A gauge arm pivots on this ball at its foot, and a clamp inside the arm locks it by friction.

- Seat: a spherical band of 8.5 mm radius in a steel socket. A cup with a 100 degree cone presses from the opposite side with up to 4.2 kN.
- Support: a stud with a 10.5 mm shoulder and an M6 thread 8 mm long. The shoulder lies 6.7 mm from the ball's centre.
- Fitting: the ball enters its socket from the rear, through an 18 mm bore, before the stud is fitted. The stud is then tightened at 10 N m, and the ball must be held through that same bore.
- Motion: 30 degrees any way and 90 degrees to each side in the socket's slot, often moved under light load.
- Unsealed; chips and coolant reach it.
- 4,000 a year.

Because the socket hides the ball while the stud is tightened, the ball needs a grip at its far pole. A hexagon socket for a 5 mm key goes in there, with about 5 mm of straight depth, and is reached through the rear bore. A 120 degree countersink eases its edge, which crosses the cup's contact circle as the arm tilts.

The sphere is 17 mm, matching the seat's radius so that it bears on a face. A flat 6.7 mm from the centre gives the stud's 10.5 mm shoulder a square stop. The M6 thread runs 9.5 mm deep, 1.5 mm more than the stud's thread, so the shoulder closes first.

The material is 42CrMo4, turned, tapped and broached, then hardened outside and ground, since 4.2 kN passes through narrow contact bands. The thread stays soft and tough. Chrome plating guards the surface against coolant.

The model, in FreeCAD:

```python
"""Lower ball. Hardened and ground. A key in its far pole holds it, through the socket's open rear, while the stud is tightened."""

import FreeCAD as App
import Part
from FreeCAD import Vector
from math import acos, cos, degrees, radians, sin, sqrt, tan

PLAY = 0.05
PITCH = {3: 0.5, 4: 0.7, 5: 0.8, 6: 1, 8: 1.25}  # ISO coarse threads


class LOWER:
    ball = 17
    neck = 10.5
    thread, spigot, key = 6, 8, 5  # the ball's thread, the length of the stud's thread in it, and the key's width


KEY_SINK = 1.25
KEY_CONE = 120


def flat_z(arm):
    """From a joint ball's centre to the flat that its stud bears on."""
    return sqrt(arm.ball ** 2 - arm.neck ** 2) / 2


def ball_thread_end(arm):
    return flat_z(arm) - arm.spigot - 1.5 * PITCH[arm.thread]


def key_apex(arm):
    """The apex of the countersink round a joint ball's hexagon socket."""
    mouth = KEY_SINK * arm.key / 2
    return mouth / tan(radians(KEY_CONE / 2)) - sqrt((arm.ball / 2) ** 2 - mouth ** 2)


arm = LOWER

ball = Part.makeSphere(
    arm.ball / 2, Vector(0, 0, 0), Vector(0, 0, 1), -90, degrees(acos(arm.neck / arm.ball)), 360
)

thread = Part.makeCylinder(arm.thread / 2, arm.ball, Vector(0, 0, ball_thread_end(arm)))

key_corner = (arm.key + PLAY) / 2 / cos(radians(30))
corners = [
    Vector(key_corner * cos(radians(a)), key_corner * sin(radians(a)), 0) for a in range(30, 390, 60)
]
key = Part.Face(Part.makePolygon(corners + corners[:1])).extrude(Vector(0, 0, -arm.ball))

countersink = Part.makeCone(
    0, arm.key * tan(radians(KEY_CONE / 2)), arm.key, Vector(0, 0, key_apex(arm)), Vector(0, 0, -1)
)

result = ball.cut(thread).cut(key).cut(countersink)
Part.show(result)
```
